- Ties the front and rear halves of a claw's jaw together. Only the front half is driven, so this piece turns the rear one.
- Datum: the middle of the line between two screws, halfway between the jaw's plates.
- The plates' inner faces are 56 mm apart. Each has two M3 clearance holes, 12.5 mm apart along the jaw, 36 mm from the pivot on average. Nuts, 5.5 mm across flats, go inside.
- Inner gripping plates lie 10 mm inside the outer ones. Their near ends slope: 13.75 mm from the datum toward the tip at 4.8 mm above the screw line (on its back side), 8.8 mm at 3.9 mm under it. Their tails pass below, at least 3.9 mm under the screw line.
- Load: the rear half may take the jaw's whole share of the stalled servo, 0.54 N m about the pivot.
- Dry indoor use; 4,000 a year.

Spanning two parallel plates and bolting flat to both asks for a web with a flange at each end. I cut it by laser from 1.5 mm 5052-H32 and fold both ends.

The web lies on the back side of the screw line, well above the tails of the gripping plates. It is 19.5 mm wide, which leaves 1.9 mm of metal beside each flange hole and 3.2 mm to the sloping ends of the gripping plates. The flanges reach 4.7 mm under the screw line, but stand 10 − 1.5 = 8.5 mm outside the gripping plates.

The holes are 5.8 mm from the web's outer face. That leaves 2.8 mm of flat flange beside each centre, just enough for half a 5.5 mm nut. They come within 1.2 mm of the bend, so they are drilled in a jig after folding.

The load to the rear is 0.54 / 0.036 = 15 N. The web bends like a beam held at both ends, with 15 × 28 = 420 N mm at each. Through the flange holes that is 420 / 4.9 = 86 MPa, under half of yield. A 26 × 4.5 mm slot is cut in the middle, where the bending is least.

CAD program (FreeCAD, mm):

```python
"""Cross plate. Web's outer face on z = 0, length along x, z away from the back of the jaw. The brief's datum is at (0, 0, 5.8)."""

import math

import FreeCAD as App
import Part
from FreeCAD import Vector

M3_CLEAR = 3.2
EAR_T = 2.5
HORN_TOP = 18.5
PILLAR_L = 10
FRAME_HALF = 22  # half the depth of the claw's frame
PLATE_CORNER = 2
JAW_INSIDE = FRAME_HALF - PILLAR_L - EAR_T + HORN_TOP
JAW_SCREW_PITCH = 12.5
CROSS_SHEET, CROSS_W, CROSS_FLANGE, CROSS_HOLE = 1.5, 19.5, 10.5, 5.8
CROSS_SLOT_L, CROSS_SLOT_W = 26, 4.5


def line(start, end):
    return Part.LineSegment(start, end).toShape()


def arc(start, middle, end):
    return Part.Arc(start, middle, end).toShape()


def bent_section(left, right, height, sheet, radius):
    """Section of a sheet that lies on z = 0 from left to right, and is bent up at both ends."""
    outer = radius + sheet
    x0, x1 = left + outer, right - outer  # centres of the bends
    d_out, d_in = outer * math.sqrt(0.5), radius * math.sqrt(0.5)

    a = Vector(left, 0, height)
    b = Vector(left, 0, outer)
    c = Vector(x0, 0, 0)
    d = Vector(x1, 0, 0)
    e = Vector(right, 0, outer)
    f = Vector(right, 0, height)
    g = Vector(right - sheet, 0, height)
    h = Vector(right - sheet, 0, outer)
    i = Vector(x1, 0, sheet)
    j = Vector(x0, 0, sheet)
    k = Vector(left + sheet, 0, outer)
    m = Vector(left + sheet, 0, height)

    return Part.Face(Part.Wire([
        line(a, b),
        arc(b, Vector(x0 - d_out, 0, outer - d_out), c),
        line(c, d),
        arc(d, Vector(x1 + d_out, 0, outer - d_out), e),
        line(e, f),
        line(f, g),
        line(g, h),
        arc(h, Vector(x1 + d_in, 0, outer - d_in), i),
        line(i, j),
        arc(j, Vector(x0 - d_in, 0, outer - d_in), k),
        line(k, m),
        line(m, a),
    ]))


def short_edges(part, height):
    """The edges along x at the free ends of flanges of that height."""
    return [e for e in part.Edges
            if abs(e.CenterOfMass.z - height) < 0.01 and e.BoundBox.YLength < 0.01]


def slot_face(length, width):
    """Slot on z = 0, centred on the origin, with its length along x."""
    r = width / 2
    x = length / 2 - r
    return Part.Face(Part.Wire([
        line(Vector(-x, -r, 0), Vector(x, -r, 0)),
        arc(Vector(x, -r, 0), Vector(x + r, 0, 0), Vector(x, r, 0)),
        line(Vector(x, r, 0), Vector(-x, r, 0)),
        arc(Vector(-x, r, 0), Vector(-x - r, 0, 0), Vector(-x, -r, 0)),
    ]))


section = bent_section(-JAW_INSIDE, JAW_INSIDE, CROSS_FLANGE, CROSS_SHEET, CROSS_SHEET)
plate = section.translated(Vector(0, -CROSS_W / 2, 0)).extrude(Vector(0, CROSS_W, 0))
plate = plate.makeFillet(PLATE_CORNER, short_edges(plate, CROSS_FLANGE))

plate = plate.cut(slot_face(CROSS_SLOT_L, CROSS_SLOT_W).extrude(Vector(0, 0, CROSS_SHEET)))

for y in (-JAW_SCREW_PITCH / 2, JAW_SCREW_PITCH / 2):
    plate = plate.cut(Part.makeCylinder(M3_CLEAR / 2, 2 * JAW_INSIDE,
                                        Vector(-JAW_INSIDE, y, CROSS_HOLE), Vector(1, 0, 0)))

result = plate
Part.show(result)
```
